A humanoid robot's torso frame has a front and a back plate, 82 mm apart. The battery enters from one side, so only the other can be braced. This part is that brace: it ties the upper casting to the lower one against fore-and-aft movement.

Both castings offer flat ledges in one plane, each with two M5 threads 66 mm apart. The upper pair is 107.5 mm above the lower. Taking the midpoint of the lower pair as datum, two 4 mm battery leads must come out through the part on the centreline, at heights of 41 and 61 mm.

In a stumble, assume that it alone carries 930 N fore and aft between the ledges. Stiffness matters more than looks, as covers hide it. Dry indoor use, 1,500 a year.

Both seats lie in one plane and the load acts in that plane, so a flat sheet in shear is the stiffest simple answer. I use 3.04 mm 6061-T6, laser-cut and tumbled to take off the burrs; no bend or machining is needed.

The plate is 81 mm wide, 0.5 mm clear of the front and back plates, and 120.5 mm high, which leaves 6.5 mm beyond the screw centres. Four 5.5 mm holes take M5 screws.

A window 24 × 40 mm, centred 51 mm above the lower screws, passes both leads. It leaves a leg 28.5 mm wide on each side. Each leg takes 465 N over 40 mm, so the bending moment at its ends is 465 × 20 = 9,300 N mm. With a section modulus of 3.04 × 28.5² / 6 = 411 mm³ that gives 23 MPa, low for this alloy. The window's 8 mm corners keep the stress from concentrating there.

The model, in CadQuery:

```python
"""Side plate. The frame's shear web, across from the battery's hatch: it ties the yoke (the upper casting) to the waist (the lower one) fore and aft. The pack's leads pass its window.
X runs fore and aft, Y up and Z outward from the ledges. The origin is on the centreline, 131 below the midpoint of the lower screws."""

import cadquery as cq

LEAD = 0.5  # gap to the front plate and to the back plate
THREADS = {5: (0.8, 4.2, 5.5)}  # pitch, tap drill, clearance
FRAME = dict(half=41, sheet=3.04)
SIDE_PLATE = dict(screws=(33, (131, 238.5)), edge=6.5, corner=6, window=(12, (162, 202), 8))


def both(half):
    return -half, half


SIDE_SPOTS = [(x, z) for x in both(SIDE_PLATE["screws"][0]) for z in SIDE_PLATE["screws"][1]]

(low, high), (half, zs, radius) = SIDE_PLATE["screws"][1], SIDE_PLATE["window"]

window = (
    cq.Workplane("XY")
    .center(0, sum(zs) / 2)
    .rect(2 * half, zs[1] - zs[0])
    .extrude(FRAME["sheet"])
    .edges("|Z")
    .fillet(radius)
)

plate = (
    cq.Workplane("XY")
    .center(0, (low + high) / 2)
    .rect(2 * (FRAME["half"] - LEAD), high - low + 2 * SIDE_PLATE["edge"])
    .extrude(FRAME["sheet"])
    .edges("|Z")
    .fillet(SIDE_PLATE["corner"])
    .cut(window)
    .faces(">Z")
    .workplane(origin=(0, 0, 0))
    .pushPoints(SIDE_SPOTS)
    .hole(THREADS[5][2])
)

result = plate
```
